Job: plain bearing for the turning handwheel cover of a hand chain hoist. The cover swings through a full circle, by hand, whenever the user pulls from a new direction. Nobody will oil it, and there is workshop dust.

The ring runs on a fixed, painted steel crown, 141 mm across. A shoulder closes the track at the back, with a 2.4 mm radius in the corner. The crown's front edge is rounded with a radius of 3.6 mm. A steel ring, 155 mm across, closes it 16 mm further forward.

Outside sits the cover, a drawn sheet part of 157 mm inside diameter, which varies a little. It is held by four M5 screws pointing inward, 8 mm in front of the shoulder: one at the top, one at the bottom and one 42 degrees to each side of the bottom. Their thin nuts, 8 mm across flats and 2.5 mm thick, must be held in your part. The screws' tips reach to 71.5 mm from the axis.

A sideways pull loads the ring with up to 510 N. Quantity: 4,000 a year.

Acetal slides dry on painted steel, so the ring needs no oil. The crown is straight for only 10 mm between its two radii, and with the chamfer described below, the bore lies on 9.4 mm of that. The load is small: 510 N / (141.8 x 9.4 mm) = 0.38 MPa.

The bore is 141.8 mm, 0.4 mm clear all round, and the length of 15.6 mm leaves 0.2 mm at each end. A 2.8 mm chamfer at the back keeps the bore out of the corner's radius, which reaches 2.4 mm: the bore begins 3 mm in front of the shoulder, and still 2.8 mm when the ring is pushed right back. With a 1.5 mm chamfer it would begin at 1.7 mm, and under a sideways pull its edge would ride about 0.1 mm up on the radius.

Solid, the ring would be over 7 mm thick and would sink as it cooled. I made it a channel, open to the front, with two 2.2 mm walls on a 3 mm floor; the chamfer leaves 1.8 mm at the inner wall's foot. The nuts drop into this channel, and pairs of ribs 8.2 mm apart stop them turning. The screw holes go through both walls, so the tips have room, and they still end 0.6 mm outside the bore.

The outside is 156.7 mm. A 4 mm split between two of the screws lets the ring open or close to the size of each drawn cover.

It is injection moulded with draft on the walls; the radial holes are drilled in a jig, which saves four slides in the mould.

The part in CadQuery (millimetres):

```python
"""Slide ring.

z = 0 is its back face, 0.2 mm in front of the crown's shoulder; z runs forward, and -Y is the bottom.
RING_Z (the shoulder), CROWN_Z and RING_SCREW_Z count from the hoist's middle.
"""

import cadquery as cq

RING_Z = 38
CROWN_D = 141
CROWN_Z = 54
COVER_D = 160
COVER_T = 1.5
SLIDE_BORE, SLIDE_D, SLIDE_WALL, SLIDE_FLOOR, SLIDE_PLAY = CROWN_D + 0.8, COVER_D - 2 * COVER_T - 0.3, 2.2, 3, 0.2
SLIDE_Z, SLIDE_L = RING_Z + SLIDE_PLAY, CROWN_Z - RING_Z - 2 * SLIDE_PLAY
SLIDE_CHAMFER = 2.8  # keeps the bore out of the 2.4 mm radius in the crown's corner
RING_SCREW, RING_SCREW_Z, GUIDE_SCREWS, TOP_SCREW = 5, 46, (-42, 0, 42), 180  # degrees from the bottom
RING_NUT_AF = 8
RING_SCREWS, SLIDE_SPLIT = (*GUIDE_SCREWS, TOP_SCREW), GUIDE_SCREWS[-1] / 2


def turned(*section):
    """A round body from the corners of its section: (diameter, z)."""
    return cq.Workplane("XZ").polyline([(d / 2, z) for d, z in section]).close().revolve(360, (0, 0), (0, 1))


def round_cover(body, angle):
    """The body, made at the bottom, turned to its place round the cover."""
    return body.rotate((0, 0, 0), (0, 0, 1), angle)


def slide_ring_body():
    """A channel that turns with the cover on the fixed steel crown. Ribs across it hold the nuts. It is split, and so takes the cover's size."""
    lean, inner, outer = 0.26, SLIDE_BORE + 2 * SLIDE_WALL, SLIDE_D - 2 * SLIDE_WALL
    slide = turned((SLIDE_BORE + 2 * SLIDE_CHAMFER, 0), (SLIDE_D, 0), (SLIDE_D, 1.5), (SLIDE_D - lean, SLIDE_L), (outer, SLIDE_L), (outer - lean, SLIDE_FLOOR),
                   (inner + lean, SLIDE_FLOOR), (inner, SLIDE_L), (SLIDE_BORE + lean, SLIDE_L), (SLIDE_BORE, SLIDE_CHAMFER))
    ribs = (
        cq.Workplane("XY", origin=(0, -(inner + outer) / 4, SLIDE_FLOOR))
        .rarray(RING_NUT_AF + 1.8, 1, 2, 1)
        .rect(1.6, 2 * SLIDE_WALL)
        .extrude(SLIDE_L - SLIDE_FLOOR - 1, taper=0.6)
    )
    for angle in RING_SCREWS:
        slide = slide.union(round_cover(ribs, angle))
    split = cq.Workplane("XY", origin=(0, -(inner + outer) / 4, 0)).rect(4, 20).extrude(SLIDE_L, taper=-0.6)
    return slide.cut(round_cover(split, SLIDE_SPLIT))


slide = slide_ring_body()
screw = (
    cq.Workplane("XZ", origin=(0, -SLIDE_D / 2, RING_SCREW_Z - SLIDE_Z))
    .circle(RING_SCREW / 2 + 0.25)
    .extrude(-10)
)
for angle in RING_SCREWS:
    slide = slide.cut(round_cover(screw, angle))

result = slide
```
